On overload, this part must turn the trip lever of a 125 A circuit breaker by heat alone. It is held on the upright front face of a brass heater, flat for 7.5 mm up from the datum edge, whose level span passes over it at 8.5 mm up; the lever's finger, 2.4 mm thick, waits 30.8 mm forward with its underside at 7.8 mm. At 150 A the finger has to rise 0.7 mm against 3 N, and at 131 A it must not get that far. Across the pole, from the heater's centre plane, there is room for 4.4 mm to the left and 4.3 to the right, but from 19 mm forward the swinging lever takes all that lies more than 1.5 mm left, and the finger spans 1.5 left to 3.8 right. Yearly need: 400,000.

At 150 A the tip should rise 1.5 mm: 0.5 of gap, 0.7 to free the latch, and its own give of about 3 x 30³ / (3 x 135,000 x 0.6) = 0.3 mm. Strip of grade TB 20110, 1 mm thick and 31 mm long, moves 20.8e-6 x 31² / 1 = 0.02 mm per kelvin, so it needs about 75 K. At 131 A it rises 1.1 mm, 0.4 short. All this is to be tested.

The heater carries the current, because this alloy would lose far too much: 1.1 x 31 / 8 = 4.3 mΩ, 67 W at 125 A.

The strip is bent to an L. Its foot lies flat on the heater for brazing, 8 mm wide so that heat enters freely. The side that expands more is inside the bend, and so underneath, which makes the tip rise. Between 10 and 18 mm forward it narrows to 5 mm, all taken from the left, and passes the lever with 0.5 mm to spare. It ends 1 mm past the finger's centre.

Blanking along the strip and one bend suit a progressive die.

The model, in CadQuery:

```python
"""Bimetal. Grade TB 20110. At 150 A its tip has risen 1.5: the gap, 0.7 to free the catch, and its own give under the latch's 3 N.

X points forward, Y up, and Z to the right as one looks forward. The datum edge lies at X = 11.7, Y = 47.5, and the heater's centre plane at Z = 0.
"""

import cadquery as cq

PIVOT = cq.Vector(50.5, 56)
FINGER = cq.Vector(-8, 0.5)
FINGER_D = 2.4
HEATER_T = 1.2
HEATER_X = 10.5
HEATER_LOW = 47.5
BIMETAL_T = 1
BIMETAL_R = 1  # inside the bend
BIMETAL_W = 8
BIMETAL_TIP_W = 5
BIMETAL_TAPER = (22, 30)
BIMETAL_GAP = 0.5

HEATER_FACE = HEATER_X + HEATER_T
BIMETAL_Y = PIVOT.y + FINGER.y - FINGER_D / 2 - BIMETAL_GAP - BIMETAL_T / 2
BIMETAL_END = PIVOT.x + FINGER.x + 1

top, bottom = BIMETAL_Y + BIMETAL_T / 2, BIMETAL_Y - BIMETAL_T / 2
outer = BIMETAL_R + BIMETAL_T
bimetal = (
    cq.Workplane("XY")
    .moveTo(HEATER_FACE, HEATER_LOW)
    .lineTo(HEATER_FACE, top - outer)
    .tangentArcPoint((outer, outer))
    .lineTo(BIMETAL_END, top)
    .lineTo(BIMETAL_END, bottom)
    .lineTo(HEATER_FACE + outer, bottom)
    .tangentArcPoint((-BIMETAL_R, -BIMETAL_R))
    .lineTo(HEATER_FACE + BIMETAL_T, HEATER_LOW)
    .close()
    .extrude(BIMETAL_W / 2, both=True)
)

(wide, narrow), low, high = BIMETAL_TAPER, -BIMETAL_W / 2, BIMETAL_W / 2 - BIMETAL_TIP_W
taper = (
    cq.Workplane("XZ", origin=(0, BIMETAL_Y, 0))
    .polyline([(wide, low), (PIVOT.x, low), (PIVOT.x, high), (narrow, high)])
    .close()
    .extrude(BIMETAL_T, both=True)
)

result = bimetal.cut(taper)
```
